A roll of stretch film, 17 kg, 500 mm wide and up to 250 mm across, stands upright on a wrapping machine and turns as film is drawn off, at up to about 80 rpm. This part centres and carries the roll's lower end. The roll's card core is 76 mm inside and 90 mm outside, and its end must sit 26 mm above a flat steel plate. A fixed 20 mm spindle rises from the plate. Above the part, a 40 × 2 mm tube joins it to the roll's upper holder; the tube starts 70 mm above the plate and is held by one 3.5 mm tapping screw, 9 mm up. The roll must not run on when the film stops, and operators drop new rolls on by hand. The line needs 300 a year.

The part is bearing, brake and centring cone in one, so I turn it from acetal, which slides on steel without grease. At 300 a year a moulding tool isn't worth buying.

It turns on the spindle with a 20.3 mm bore and stands on a foot 60 mm across. That foot is the brake: 167 N × 0.2 friction × 22 mm mean radius gives about 0.7 N m, which asks only some 6 N of pull from a full 250 mm roll. A 98 mm flange carries the core's end at 26 mm. Above it, a 75.4 mm diameter fits the core with 0.6 mm of play, and its last 15 mm taper to 67.4 mm so that a dropped roll finds its way. A spigot of 35.6 mm, 18 mm long, enters the tube and has a 2.7 mm pilot hole for the screw.

The model, in CadQuery:

```python
"""Lower core plug."""

import cadquery as cq

LEAD_IN = 0.5
MEDIUM = 6
BASE_Z = 44
BASE_TOP = BASE_Z + MEDIUM
IDLER_D = 40
IDLER_WALL = 2
ROLL_Z = 76
CORE_D = 76
SPINDLE_D = 20

PLUG_D = CORE_D - 0.6
PLUG_SPIGOT = IDLER_D - 2 * IDLER_WALL - 0.4
LOWER_PLUG_H = 70
PLUG_SCREW_Z = 9
PLUG_PILOT = 2.7

seat = ROLL_Z - BASE_TOP
bore_r = (SPINDLE_D + 0.3) / 2
plug_r = PLUG_D / 2
spigot_r = PLUG_SPIGOT / 2
top = LOWER_PLUG_H + 18

# The half section (radius, z); its square outside corners are chamfered.
plug = (
    cq.Workplane("XZ")
    .polyline([
        (bore_r, LEAD_IN), (bore_r + LEAD_IN, 0),
        (30 - LEAD_IN, 0), (30, LEAD_IN),
        (30, 12),
        (49 - LEAD_IN, 12), (49, 12 + LEAD_IN),
        (49, seat - LEAD_IN), (49 - LEAD_IN, seat),
        (plug_r, seat),
        (plug_r, LOWER_PLUG_H - 15),
        (plug_r - 4, LOWER_PLUG_H),
        (spigot_r, LOWER_PLUG_H),
        (spigot_r, top - LEAD_IN), (spigot_r - LEAD_IN, top),
        (bore_r + LEAD_IN, top), (bore_r, top - LEAD_IN),
    ])
    .close()
    .revolve(360, (0, 0), (0, 1))
)

# Pilot hole for the screw, through one side of the spigot
pilot = (
    cq.Workplane("YZ", origin=(0, 0, LOWER_PLUG_H + PLUG_SCREW_Z))
    .circle(PLUG_PILOT / 2)
    .extrude(IDLER_D)
)

result = plug.cut(pilot)
```
